A castor wheel steadies our two-wheel tractor from the end of a cranked arm. Design the sloping half of that arm. It slides in a square receiver, 51.9 mm inside and 150 mm long, which falls outward at 36 degrees, and a hand screw through the receiver's side clamps it. The knee, where the arm's level half is welded on, lies 335 mm beyond the receiver's mouth along the slope. The castor pushes up with as much as 2.0 kN, 687 mm from the mouth measured level. Users slide the arm 140 mm further in to lift the wheel, and the receiver is open at its upper end. It gets mud, rain and knocks; 480 a year.

The receiver is made for 2 inch bar, so stock 50.8 mm square tube slides in with 1.1 mm of play and needs no machining. The worst bending is at the mouth: 2,000 N x 0.687 m = 1,374 N m. A 4 mm wall has a section modulus of about 10,200 mm3, so the stress is 135 MPa. S355 yields at more than two and a half times that, which leaves room for knocks.

The shank is 475 mm long on its centre line. Of that, 335 mm reach the knee and 140 mm stay in the receiver, nearly its whole length, which keeps the prying forces on its walls down.

The upper end is sawn square and left open. The lower end is mitred at 18 degrees, half the slope, with the long side underneath, so the level tube meets it with an identical cut and one weld runs round the joint.

The model, in CadQuery:

```python
"""Arm shank. A tube from a square end at the origin to a mitre, toward -y; its long side is underneath."""

import math

import cadquery as cq

SLOPE = 36
ARM = 50.8
ARM_WALL = 4
ARM_R = 6
ARM_DOWN = 475


def rounded_bar(width, height, radius, length):
    return cq.Workplane("XZ").rect(width, height).extrude(length).edges("|Y").fillet(radius)


length = ARM_DOWN
bore = ARM - 2 * ARM_WALL

tube = rounded_bar(ARM, ARM, ARM_R, length + ARM).cut(
    rounded_bar(bore, bore, ARM_R - ARM_WALL, length + ARM)
)

# mitre
rise = ARM * math.tan(math.radians(SLOPE / 2))
waste = (
    cq.Workplane("YZ")
    .polyline(
        [
            (-length - rise, -ARM),
            (-length + rise, ARM),
            (-length - 2 * ARM, ARM),
            (-length - 2 * ARM, -ARM),
        ]
    )
    .close()
    .extrude(ARM, both=True)
)

result = tube.cut(waste)
```
